- Job: one of the legs that hold a plug-in switch box on a busway duct and guide it as it is pushed on.
- Datum: underside of the box floor (1.5 mm steel); distances across count from the box's centre plane.
- The box's side is at 110 mm. The duct's side rail has its outer face at 132.5 mm and lies 51 to 71 mm below the floor. The leg runs down outside it.
- A separate clamp, 37 mm wide, lies against the leg's outer face. An M6 screw draws it in, 43 mm below the floor. Two tabs of the clamp, 3 mm wide and 27 mm apart, pass through the leg 34 mm below the floor.
- The clamp's toe turns in under the leg, so nothing may reach lower than 67 mm.
- Load: 150 N pulling the leg away from the floor.
- Indoors, dry. 3,000 a year.

The leg has to reach from under the floor to the outside of the rail, so it is one L-shaped strap: a foot under the box and a leg down past the rail. I cut it by laser from 2.5 mm S355, fold it with a 3.75 mm inside radius, and spot-weld the foot to the floor before painting.

The strap is 37 mm wide, like the clamp. Its inner face stands at 133 mm, 0.5 mm clear of the rail, and it ends 65 mm below the floor, above the clamp's toe. The foot overhangs the box's side by about 24 mm, but a pull away from the floor bends it about its welds, which lie further in. Even if it held only at its far end, 51 mm from the middle of the leg's thickness, 150 N x 51 mm over a section modulus of 38.5 mm³ gives 199 MPa, within the 355 MPa yield of S355.

Two slots, 3.5 mm wide, guide the 3 mm tabs. An 8.7 mm hole takes an M6 clinch nut, so the screw needs no spanner behind. There is also a 5 mm hole 24 mm below the floor.

The model, in build123d:

```python
"""Hook bracket. The underside of the box floor is z = 75, and the leg runs down from it; y = 0 lies 135.5 from the box's centre plane."""

from build123d import *

PLATE = 2.5
PLATE_R = 1.5 * PLATE  # inside radius of a bend in C45 or S355
CLINCH_HOLE = 8.7
LENGTH = 430
STAND = 75
BRACKET_W = 37
BRACKET_FOOT = 52.5
BRACKET_END = 10
GUIDE_PITCH, GUIDE_W, GUIDE_TOP, GUIDE_END = 27, 3.5, 64, 33
HOOK_HOLE_D = 5
HOOK_HOLE_Z = 51
CLAMP_Z = 32


def holes(d, places, plane=Plane.XY, depth=LENGTH):
    """Round holes that reach both ways from a plane."""
    with Locations(plane), Locations(*places):
        Cylinder(d / 2, 2 * depth, mode=Mode.SUBTRACT)


def bent(plane, line, t, width, radii=None):
    """A strip bent along a centre line, half of its width to each side of the plane. Inside radii are t unless given."""
    radii = radii or [t] * (len(line) - 2)
    with BuildPart() as strip:
        with BuildSketch(plane):
            with BuildLine():
                FilletPolyline(*line, radius=[r + t / 2 for r in radii])
            trace(line_width=t)
        extrude(amount=width / 2, both=True)
    return strip.part


def bracket():
    """A strap with two guide slots and a hole for the clamp's nut; its outer face is y = 0, and its foot points to +y."""
    mid = PLATE / 2
    with BuildPart() as strap:
        add(bent(Plane.YZ, [(BRACKET_FOOT, STAND - mid), (mid, STAND - mid), (mid, BRACKET_END)], PLATE, BRACKET_W, [PLATE_R]))
        with BuildSketch(Plane.XZ), Locations((0, (GUIDE_TOP + GUIDE_END) / 2)), GridLocations(GUIDE_PITCH, 0, 2, 1):
            SlotOverall(GUIDE_TOP - GUIDE_END, GUIDE_W, rotation=90)
        extrude(amount=-PLATE, mode=Mode.SUBTRACT)
        holes(CLINCH_HOLE, [(0, CLAMP_Z)], Plane.XZ)
    return strap.part


with BuildPart() as hook:
    add(bracket())
    holes(HOOK_HOLE_D, [(0, HOOK_HOLE_Z)], Plane.XZ)

result = hook.part
```
